The front end of a delivery robot's side panel needs support from the frame behind it. We need 50 a year.

Positions are x aft, y outward from the centre plane and z above ground, in mm. The frame's outer face is at y = 123.9, with M4 threads at (x -290, z 294) and (-245, 585). The formed panel, under 1 kg, has 9 mm holes opposite both; there its curved inner face lies 25 to 45 mm outside the frame, and its edge turns in to y = 130. A seal ledge follows the frame's edge, close beyond both threads.

The same part carries a marker whip through a 24 mm panel hole at (-262, 516). The whip's root is a 23.6 mm spigot that ends at y = 143.5, with two pilot holes for 2.9 mm tapping screws at 7.5 mm each side along x. The whip gets knocked.

The front wheel throws spray in behind the panel below z = 304, ahead of x = -246. Stop it there. The panel must come off from outside.

Three jobs meet on one curved surface, so I join them in one piece. At 50 a year, laser-sintered PA12 follows the panel without a tool.

Two 18 mm bosses stand on a 10 x 7 mm bar, 294 mm apart. Their tops copy the panel's inner face, less 0.1 mm for adhesive. An 8.6 mm bore takes screw head and key down to a 3 mm floor, so the screw clamps the floor to the frame and never squeezes the thin panel. The feet are 19 x 13 mm ovals, shifted 3 mm toward the bar's middle to stay clear of the seal ledge.

The whip gets a 32 mm boss with a 24 mm socket. Its spigot stands on a 3.5 mm floor and is screwed from behind, so knocks go into the carrier and not the panel's hole edge. A 2.5 mm web grows from the lower foot out to the panel and closes the gap against spray.

CAD program (CadQuery, mm):

```python
"""Near front carrier."""

import math
import cadquery as cq

M3_FREE = 3.4
M4_FREE = 4.5
BOND = 0.1
SHEET_T = 1.9
FRAME_Y = 122
FRAME_OUT = FRAME_Y + SHEET_T
BAND = 130
CHEEK_Y = 230
WALL = 2.5
CREASE_R = 14
SKIN_ROWS = [
    ((50, 190), (50, 196), (50, 200), (50, 206)),
    ((-100, 193), (-100, 199), (-100, 203), (-98, 211)),
    ((-195, 200), (-192, 208), (-186, 215), (-172, 232)),
    ((-280, 216), (-266, 228), (-243, 246), (-212, 272)),
    ((-346, 262), (-313, 272), (-277, 289), (-236, 308)),
    ((-368, 322), (-328, 325), (-288, 331), (-244, 340)),
    ((-384, 410), (-328, 410), (-288, 410), (-244, 410)),
    ((-389, 485), (-326, 490), (-286, 482), (-242, 474)),
    ((-369, 555), (-312, 539), (-274, 523), (-230, 506)),
    ((-326, 616), (-274, 590), (-243, 563), (-204, 532)),
    ((-222, 644), (-208, 629), (-192, 607), (-168, 562)),
    ((-130, 654), (-130, 644), (-125, 626), (-115, 580)),
    ((0, 657), (0, 648), (0, 631), (0, 586)),
    ((130, 654), (130, 646), (130, 629), (130, 584)),
    ((262, 647), (260, 639), (257, 622), (250, 577)),
    ((352, 631), (348, 621), (328, 600), (305, 558)),
    ((412, 572), (398, 566), (372, 550), (342, 526)),
    ((447, 473), (428, 470), (404, 466), (374, 458)),
    ((464, 360), (444, 360), (428, 360), (400, 360)),
    ((455, 268), (440, 270), (425, 275), (400, 284)),
    ((424, 206), (416, 212), (402, 220), (382, 234)),
    ((350, 186), (350, 192), (348, 197), (344, 204)),
    ((200, 188), (200, 194), (200, 198), (200, 204)),
]
RIM, SHOULDER, CHEEK = 1, 2, 3
WIDEST, NOSE_TAPER, TAIL_TAPER, TUMBLE = (120, 226, 360), (68, 425), (34, 300), (16, 200)  # x, y, z; then fall over run
PANEL_SCREWS = [(-290, 294), (-245, 585)]
PANEL_HOLE, PANEL_BOSS_D, PANEL_BOSS_FOOT, PANEL_BOSS_FLOOR, CARRIER_BAR_Y = 9, 18, (19, 13), 3, 140
SPLASH_WEB, SPLASH_T = [(-335, 304), (-280, 304), (-258, 264), (-246, 210), (-335, 210)], 2.5  # closes the panel's lower front edge against the front wheel's spray
WHIP_AT = (-262, 516)
STUB_R = 16
WHIP_HOLE = 24
STUB_FOOT = CARRIER_BAR_Y + 3.5
STUB_SCREWS = [(-7.5, 0), (7.5, 0)]


def pins(d, start, end, spots):
    """Round bosses along z, from one height to another."""
    return cq.Workplane("XY", origin=(0, 0, start)).pushPoints(spots).circle(d / 2).extrude(end - start)


SKIN_RUN = [0]
for a, b in zip(SKIN_ROWS, SKIN_ROWS[1:] + SKIN_ROWS[:1]):
    SKIN_RUN.append(SKIN_RUN[-1] + math.dist(a[RIM], b[RIM]))


def outline(column, steps=2):
    """Points round one column of the skin's rows, their inward normals, and how far round each lies."""
    curve = cq.Edge.makeSpline(
        [cq.Vector(row[column][0], 0, row[column][1]) for row in SKIN_ROWS], periodic=True, parameters=SKIN_RUN
    )
    run = [a + (b - a) * k / steps for a, b in zip(SKIN_RUN, SKIN_RUN[1:]) for k in range(steps)]
    points = [curve.positionAt(t, mode="parameter") for t in run]
    normals = [curve.tangentAt(t, mode="parameter").cross(cq.Vector(0, -1, 0)) for t in run]
    return points, normals, run + SKIN_RUN[-1:]


def hull(columns, y0, y1, depth=0, past=0):
    """A loft across the robot through three columns, depth under the skin."""
    lines, wires = [outline(column) for column in columns], []
    for s in (-past, 0.25, 0.5, 0.75, 1 + past):
        shares = (2 * (s - 0.5) * (s - 1), 4 * s * (1 - s), 2 * s * (s - 0.5))
        rates = (4 * s - 3, 4 - 8 * s, 4 * s - 1)
        points = []
        for k in range(len(lines[0][0])):
            point, normal, rate = (
                sum((line[i][k] * w for line, w in zip(lines, weights)), cq.Vector())
                for i, weights in ((0, shares), (1, shares), (0, rates))
            )
            inward = normal.normalized()
            sunk = depth * math.hypot(1, rate.dot(inward) / (y1 - y0))
            points.append(point + inward * sunk + cq.Vector(0, y0 + (y1 - y0) * s, 0))
        wires.append(cq.Wire.assembleEdges([cq.Edge.makeSpline(points, periodic=True, parameters=lines[0][2])]))
    return cq.Solid.makeLoft(wires)


def flank(x, z):
    """Half the body's width over the side panels."""
    fall, run = NOSE_TAPER if x < WIDEST[0] else TAIL_TAPER
    return WIDEST[1] - fall * (abs(x - WIDEST[0]) / run) ** 3 - TUMBLE[0] * ((z - WIDEST[2]) / TUMBLE[1]) ** 2


def crown(depth=0):
    """All that lies inside the near panel's crowned face."""
    wires = []
    for x in range(-360, 481, 60):
        sunk = depth * math.hypot(1, flank(x + 0.5, WIDEST[2]) - flank(x - 0.5, WIDEST[2]))
        low, middle, top = (cq.Vector(x, sunk - flank(x, z), z) for z in (170, 420, 670))
        face = cq.Edge.makeSpline([low, middle, top], parameters=[0, 1, 2])
        back = cq.Wire.makePolygon([top, cq.Vector(x, -60, top.z), cq.Vector(x, -60, low.z), low])
        wires.append(cq.Wire.assembleEdges([face, *back.Edges()]))
    return cq.Solid.makeLoft(wires)


def cheek(depth=0, past=0):
    """The near side panel as a solid, with its soft crease."""
    return (
        cq.Workplane(obj=hull((RIM, SHOULDER, CHEEK), -BAND, -CHEEK_Y, depth, past))
        .intersect(crown(depth))
        .edges()
        .filter(lambda e: e.Length() > 200 and e.positionAt(0.5).y < -BAND - 5)
        .fillet(CREASE_R - depth)
    )


# A carrier lies along x from its first boss, with z outward from the centre plane (the brief's y). In the skin's functions outward is -y.
(x0, z0), (x1, z1) = PANEL_SCREWS
place = cq.Plane(origin=(x0, 0, z0), xDir=(x1 - x0, 0, z1 - z0), normal=(0, -1, 0))


def spot(x, z):
    """A point of the side view in the carrier's own x and y."""
    return place.toLocalCoords(cq.Vector(x, 0, z)).toTuple()[:2]


def panel_carrier():
    """Two sunk screw bosses on a bar, bonded behind a side panel"""
    length = math.dist(*PANEL_SCREWS)
    bosses, whip_spot = [(0, 0), (length, 0)], spot(*WHIP_AT)
    stub_spots = [spot(WHIP_AT[0] + u, WHIP_AT[1] + v) for u, v in STUB_SCREWS]

    bar = cq.Workplane("XY", origin=(0, 0, CARRIER_BAR_Y)).box(length, 10, 7, centered=(False, True, False))
    web = (
        cq.Workplane("XY", origin=(0, 0, BAND))
        .polyline([spot(x, z) for x, z in SPLASH_WEB])
        .close()
        .extrude(SPLASH_T)
    )
    carrier = (
        pins(PANEL_BOSS_D, CARRIER_BAR_Y, CHEEK_Y, bosses)
        .union(bar)
        .union(web)
        .union(pins(2 * STUB_R, CARRIER_BAR_Y, CHEEK_Y, [whip_spot]))
        .cut(pins(WHIP_HOLE, STUB_FOOT, CHEEK_Y, [whip_spot]))
        .cut(pins(M3_FREE, BAND, CARRIER_BAR_Y + 5, stub_spots))
        .intersect(cq.Workplane(obj=cheek(WALL + BOND, 0.02).val().moved(cq.Location(place).inverse)))
    )

    shift = (PANEL_BOSS_FOOT[0] - PANEL_BOSS_FOOT[1]) / 2  # the feet reach along the bar, clear of the ledges
    feet = (
        cq.Workplane("XY", origin=(0, 0, FRAME_OUT))
        .pushPoints([(shift, 0), (length - shift, 0)])
        .slot2D(*PANEL_BOSS_FOOT)
        .extrude(CARRIER_BAR_Y - FRAME_OUT)
    )
    return (
        carrier.union(feet)
        .cut(pins(PANEL_HOLE - 0.4, FRAME_OUT + PANEL_BOSS_FLOOR, CHEEK_Y, bosses))
        .cut(pins(M4_FREE, FRAME_Y, BAND, bosses))
    )


result = panel_carrier()
```
